Needed: the bracket that joins a levelling foot to the side of a machine's base tube. Twelve a year, two on each machine.

- The base tube is 127 mm square, steel, with a flat vertical side. That side is the datum. The tube's underside lies 60 mm above the floor and its corners are rounded to 12.7 mm, so the flat begins 72.7 mm above the floor.
- The foot has an M20 stud on a vertical axis 30 mm out from the tube. It is set in height by turning and locked by a nut from below.
- The bracket's underside lies 66 mm above the floor.
- Two upright steel ribs, 9.5 mm thick and 44 mm long, run from the tube out over the bracket. Their middles lie 26 mm to each side of the stud's axis.
- Load: machine and wheel weigh 11.5 kN. On an uneven floor two feet may carry it all, so count 5.8 kN upward at the stud.
- Indoor floor, washed now and then.

The stud needs a thread and the bracket must weld to tube and ribs, so this is a plain block of S235, laser-cut from 19.05 mm plate. That thickness gives the M20 thread nearly one diameter of length without a welded-on nut.

The plate is 76 mm wide. The ribs' outer faces lie 30.8 mm from the middle, which leaves 7 mm on each side for their welds. It reaches 52 mm from the tube, 22 mm past the stud's axis, and its two outer corners are rounded to 4 mm.

At the tube the bending moment is 5.8 kN × 30 mm = 174 Nm. The plate's own modulus there is 76 × 19.05² / 6 = 4,600 mm³, so it sees 38 MPa even without the ribs. The lower 6.7 mm of the plate's edge faces the tube's rounded corner, with a gap that grows to 1.9 mm at the underside. The load pulls on that side, so the weld there must fill the gap.

The thread is cut after welding, when the plate can no longer pull it out of square. The part is painted with the frame.

CAD program (build123d, mm):

```python
"""Short foot plate."""

import functools
from build123d import *

T19 = 19.05
FOOT_PLATE_WIDTH = 76
FOOT_EDGE = 22
SHORT_REACH = 30
UP = (0, 0, 1)
HANGING = (Align.CENTER, Align.CENTER, Align.MAX)


def spread(place, spots, z=0, turn=Location()):
    return [place * Pos(x, y, z) * turn for x, y in spots]


def piece(make):
    """Builds a piece once and names it after its function."""
    @functools.cache
    @functools.wraps(make)
    def named():
        part = make()
        part.label = make.__name__[5:].replace("_", " ").capitalize()
        return part
    return named


def outline(*points):
    """A sketch through corners (x, y) or (x, y, radius)."""
    with BuildSketch(mode=Mode.PRIVATE) as sketch:
        with BuildLine():
            if any(len(p) > 2 for p in points):
                FilletPolyline(*[p[:2] for p in points], radius=[p[2] if len(p) > 2 else 0 for p in points], close=True)
            else:
                Polyline(*points, close=True)
        make_face()
    return sketch.sketch


def face_at(at):
    return at if isinstance(at, Location) else Pos(0, 0, at)


def drill(diameter, spots, at, depth):
    """Holes that go down from a face, which is given by its height or as a place."""
    with Locations(*spread(face_at(at), spots)):
        Cylinder(diameter / 2, depth, align=HANGING, mode=Mode.SUBTRACT)


def lay(sketch, low, high, mode=Mode.ADD):
    """Extrudes a flat sketch between two heights."""
    extrude(Pos(0, 0, low) * sketch, amount=high - low, dir=UP, mode=mode)


def foot_plate(reach):
    with BuildPart() as plate:
        half = FOOT_PLATE_WIDTH / 2
        lay(outline((0, -half), (reach + FOOT_EDGE, -half, 4), (reach + FOOT_EDGE, half, 4), (0, half)), 0, T19)
        drill(20, [(reach, 0)], T19, T19)
    return plate.part


@piece
def make_short_foot_plate():
    return foot_plate(SHORT_REACH)


result = make_short_foot_plate()
```
